Two places in the pendulum rig need a flat aluminium link fixed square to a 6 mm shaft, and one part should serve both: 2,000 a year.

Datum: the link's face, on the shaft's axis. The link is 2.5 mm thick and 37 mm wide, with four M3 threads on a 16 mm circle. The screws have 5.5 mm heads, 3 mm high. Both shafts measure 5.97 mm and end at the link's face. One has a flat 0.5 mm deep; the other is round, and its angle is set at assembly and may need resetting. At the tighter place there is 12.8 mm of free height above the link.

The joint passes 0.3 N m at peak. Someone leaning on the arm also tilts it with about 4 N m. Assume a dry classroom and students with a hex key.

One shaft is round and has to be set by angle, so the joint must grip anywhere. Set screws do that, and they work on the flat of the other shaft too.

The hub is turned from free-cutting steel, with flange face and bore cut in one chucking so that the link sits square. It is then drilled, tapped and nickel plated. It is 12 mm long, nearly all the free height, because a long bore resists tilt: 4 N m over 12 mm is about 330 N at the bore's ends.

The flange is 22 mm across and 2 mm thick, and the body is 10 mm. The screw heads just fit between body and rim.

One M3 cross hole goes through both walls and takes two opposed set screws, each with 2 mm of thread. It lies 8.5 mm up, above the flange screws' heads, and at 45 degrees to them, so the key has a clear way in.

The part in build123d (millimetres):

```python
"""Hub. Flange coupling for a 6 mm shaft: four M3 on 16 mm, two set screws."""

from build123d import *

UP = (Align.CENTER, Align.CENTER, Align.MIN)
M3 = 3
M3_CLEAR = 3.4
SHAFT_D = 6
HUB_FLANGE_D, HUB_FLANGE_T, HUB_D, HUB_L = 22, 2, 10, 12
HUB_CIRCLE, HUB_SET_Z, HUB_SET_ANGLE = 16, 8.5, 45
EDGE = 0.3  # chamfer on turned edges

with BuildPart() as hub:
    Cylinder(HUB_FLANGE_D / 2, HUB_FLANGE_T, align=UP)
    Cylinder(HUB_D / 2, HUB_L, align=UP)
    Hole(SHAFT_D / 2)
    rims = hub.edges().filter_by(GeomType.CIRCLE)
    chamfer([e for e in rims if e.radius != HUB_D / 2 or e.center().Z > HUB_FLANGE_T], EDGE)
    with PolarLocations(HUB_CIRCLE / 2, 4):
        Hole(M3_CLEAR / 2)
    with Locations(Pos(0, 0, HUB_SET_Z) * Rot(0, 0, HUB_SET_ANGLE) * Rot(0, 90, 0)):
        Cylinder(M3 / 2, HUB_FLANGE_D, mode=Mode.SUBTRACT)

result = hub.part
```
